The battery tube of an underwater vehicle needs a door that the user opens by hand on a wet jetty, many times a season. It must hold out 3.0 MPa of sea water. Depths are from the tube's mouth.

- Tube: 76.2 mm outside. Seal bore 65.4 mm down to 20 mm, with a 5 mm lead-in. M64 x 2 thread from 21 to 36, cut 0.15 mm over size and then hard anodised.
- Seals: two 60 x 3 mm O-rings. Grease and grit must not meet: the thread stays dry.
- The battery's end lies at 43. On it sits a foam ring, 55 mm outside, 36 mm inside and 10 mm thick, which the door squeezes to 7 mm.
- A pull loop, 30 x 10 mm, stands 18 mm out of the battery's end.
- An M10 vent plug, 14 mm across flats, seals on the outer face.
- No tools.
- 120 a year.

Screws would need a tool, so the door is its own screw. The order along it matters: both O-rings sit outboard of the thread, at 7 and 13 mm, and keep the water from it. The thread begins 21 mm in and ends at 36. It catches while the door still stands 15 mm out, so the screw draws the rings into the bore instead of the user's push.

The end at 36 presses the foam ring to 7 mm and keeps the battery from rattling. The 44 mm hollow takes the pull loop.

For grip there's a bar across the face, 12 mm wide, 18 mm high and 76 mm long. The vent's port is beside it, 16.5 mm off the axis.

It is turned from 3 inch 6061 bar, the bar and port are milled, and hard anodising all over resists wear in the thread. The coat needs room: 0.05 mm of it grows each flank by 0.025 mm and the pitch diameter by 0.1 mm, so the door and the tube together lose 0.2 mm. The door's thread is therefore cut 0.15 mm under size before coating, which with the tube's 0.15 mm gives 0.3 mm. At depth 10 kN presses the flange on the tube's end, only 10 MPa.

CAD program (CadQuery, mm):

```python
"""Battery door. It screws in by its bar and carries only the vent, so the pack comes out forward with no tool and no wire in its way.
z = 0 lies at the tube's mouth and z points out of the tube, so depths in the tube are negative here."""

import cadquery as cq

POWER_OD = 76.2
FLANGE_T = 12.0
SPIGOT_PLAY = 0.12
POWER_HOLLOW = 44.0
GROOVE_W = 4.0
GROOVE_DEPTH = 2.5
GROOVES = (7.0, 13.0)
PORT_D = 10.0
DOOR_SEAT = 65.4
DOOR_SEAL_L = 18.0
DOOR_L = 36.0
DOOR_THREAD, DOOR_PITCH, DOOR_RELIEF = 64.0, 2.0, 3.0  # it takes hold before the O-rings do
DOOR_BAR_W, DOOR_BAR_H, DOOR_VENT = 12.0, 18.0, 16.5


def turned(corners):
    """Revolves (radius, z) corners about z."""
    return cq.Workplane("XZ").polyline(corners).close().revolve(360, (0, 0, 0), (0, 1, 0))


DOOR_NECK = DOOR_SEAL_L + DOOR_RELIEF  # where both threads begin


def ring_grooves(body, seat):
    """Cuts a spigot's two O-ring grooves."""
    for z in GROOVES:
        ring = (
            cq.Workplane("XY", origin=(0, 0, -z - GROOVE_W / 2))
            .circle(seat / 2)
            .circle(seat / 2 - GROOVE_DEPTH)
            .extrude(GROOVE_W)
        )
        body = body.cut(ring)
    return body


DOOR_TOP, DOOR_ROOT = FLANGE_T + DOOR_BAR_H, DOOR_THREAD / 2 - 0.75 * DOOR_PITCH
DOOR_NOSE = [(DOOR_ROOT, -DOOR_L), (DOOR_THREAD / 2, DOOR_THREAD / 2 - DOOR_ROOT - DOOR_L)]
spigot = (DOOR_SEAT - SPIGOT_PLAY) / 2
DOOR_SPIGOT = [(DOOR_THREAD / 2, -DOOR_SEAL_L), (spigot, 1.5 - DOOR_SEAL_L), (spigot, 0), (POWER_OD / 2, 0)]

part = turned([
    (0, 0), (POWER_HOLLOW / 2, 0), (POWER_HOLLOW / 2, -DOOR_L),
    *DOOR_NOSE,
    (DOOR_THREAD / 2, -DOOR_NECK), (DOOR_ROOT, -DOOR_NECK), (DOOR_ROOT, -DOOR_SEAL_L),
    *DOOR_SPIGOT,
    (POWER_OD / 2, DOOR_TOP - 1), (POWER_OD / 2 - 1, DOOR_TOP), (0, DOOR_TOP),
])
part = ring_grooves(part, DOOR_SEAT)

bar_x = (POWER_OD + DOOR_BAR_W) / 2
flange = cq.Workplane("XY", origin=(0, 0, FLANGE_T))
part = part.cut(flange.pushPoints([(-bar_x, 0), (bar_x, 0)]).rect(POWER_OD, POWER_OD).extrude(DOOR_BAR_H))
part = part.cut(flange.center(DOOR_VENT, 0).circle(PORT_D / 2).extrude(-FLANGE_T))

result = part
```
